A worm gearbox with its motor hangs under a steel beam and drives a conveyor pulley by timing belt. The part joins gearbox to beam and lets the belt be tensioned. Datum: centre of the gearbox's flat top; x toward the driven pulley.

- The gearbox has four M8 threads, 14 mm deep, at x = ±41.25, y = ±25.5.
- The beam's flat underside is 102 mm wide, centred on the datum. Four M8 bolts go up into it at x = ±35, y = ±52.
- The gearbox must move 6 mm each way along x, and be squared.
- The beam's side, at x = 51, has two M6 threads at y = ±45, 25 mm above its underside, for drawing the gearbox back.
- Belt pull: 800 N at starting, 99 mm to one side of the datum.
- Room: 150 × 140 mm, and 48 mm upward from the datum beside the beam, where a frame tube crosses.
- 200 a year.

The part has to clamp flat against the beam and also be pulled sideways, so it is a plate with one upturned flange. It is laser cut from 8 mm S235 and bent once, with an inside radius of 12.

The gearbox screws lie under the beam, so their heads must not stand proud. An 18.3 mm countersink is 4.65 deep and leaves over 3 mm of plate below it.

Four slots, 9 wide with 12 mm between end centres, give the 6 mm of travel each way. The flange stands 23 mm clear of the beam's side. Two M6 bolts through its 7 mm holes draw it toward the beam, which tensions the belt. As drawn they don't square the gearbox: they can only pull, and the belt pulls 54 mm outside the nearer one, so the farther one would have to push. That bolt needs an M6 nut between flange and beam, to hold the flange off. As the nearer bolt tensions the belt, the nut is run back toward the beam, so that the gearbox comes in square; then its bolt is tightened, which clamps the flange against the nut.

If they alone hold the pull, the nearer bolt takes 800 × 144 / 90 = 1,280 N, the farther one pushes with 800 × 54 / 90 = 480 N, and the flange bends at about 1,280 × 29 / 704 = 53 MPa over half its 132 mm width.

The model, in CadQuery:

```python
"""Reducer plate."""

import cadquery as cq

MOUNT_L, MOUNT_W, MOUNT_T, MOUNT_BOLTS, MOUNT_SLOT, MOUNT_SINK = 120, 132, 8, (70, 104), 12, 18.3
MOUNT_FLANGE_X, MOUNT_FLANGE_H, MOUNT_BEND, TENSION_Z, TENSION_PITCH = 82, 46, 12, 33, 90  # two bolts draw this flange toward the beam: they tension the timing belt and, with a nut on the farther one, square the reducer
CASE_HOLES = (82.5, 51)
CLEARANCE = {3: 3.4, 4: 4.5, 6: 6.6, 8: 9, 10: 10.5}
WIDE_CLEARANCE = {6: 7}
CORNER_R = 3  # half the radius of the plate's free corners

bend_r = MOUNT_BEND + MOUNT_T

plate = (
    cq.Workplane("XZ")
    .moveTo(-MOUNT_L / 2, 0)
    .lineTo(MOUNT_FLANGE_X - bend_r, 0)
    .tangentArcPoint((MOUNT_FLANGE_X, bend_r), relative=False)
    .lineTo(MOUNT_FLANGE_X, MOUNT_FLANGE_H)
    .lineTo(MOUNT_FLANGE_X - MOUNT_T, MOUNT_FLANGE_H)
    .lineTo(MOUNT_FLANGE_X - MOUNT_T, bend_r)
    .tangentArcPoint((MOUNT_FLANGE_X - bend_r, MOUNT_T), relative=False)
    .lineTo(-MOUNT_L / 2, MOUNT_T)
    .close()
    .extrude(MOUNT_W / 2, both=True)
    .edges("(|Z and <X) or (|X and >Z)")
    .fillet(2 * CORNER_R)
)

slots = (
    cq.Workplane("XY")
    .rarray(*MOUNT_BOLTS, 2, 2)
    .slot2D(MOUNT_SLOT + CLEARANCE[8], CLEARANCE[8])
    .extrude(MOUNT_T)
)
plate = plate.cut(slots)

plate = (
    plate.copyWorkplane(cq.Workplane("XY", origin=(0, 0, MOUNT_T)))
    .rarray(*CASE_HOLES, 2, 2)
    .cskHole(CLEARANCE[8], MOUNT_SINK, 90)
)

tension_holes = (
    cq.Workplane("YZ", origin=(MOUNT_FLANGE_X, 0, 0))
    .pushPoints([(s * TENSION_PITCH / 2, TENSION_Z) for s in (-1, 1)])
    .circle(WIDE_CLEARANCE[6] / 2)
    .extrude(-MOUNT_T)
)
plate = plate.cut(tension_holes)

result = plate
```
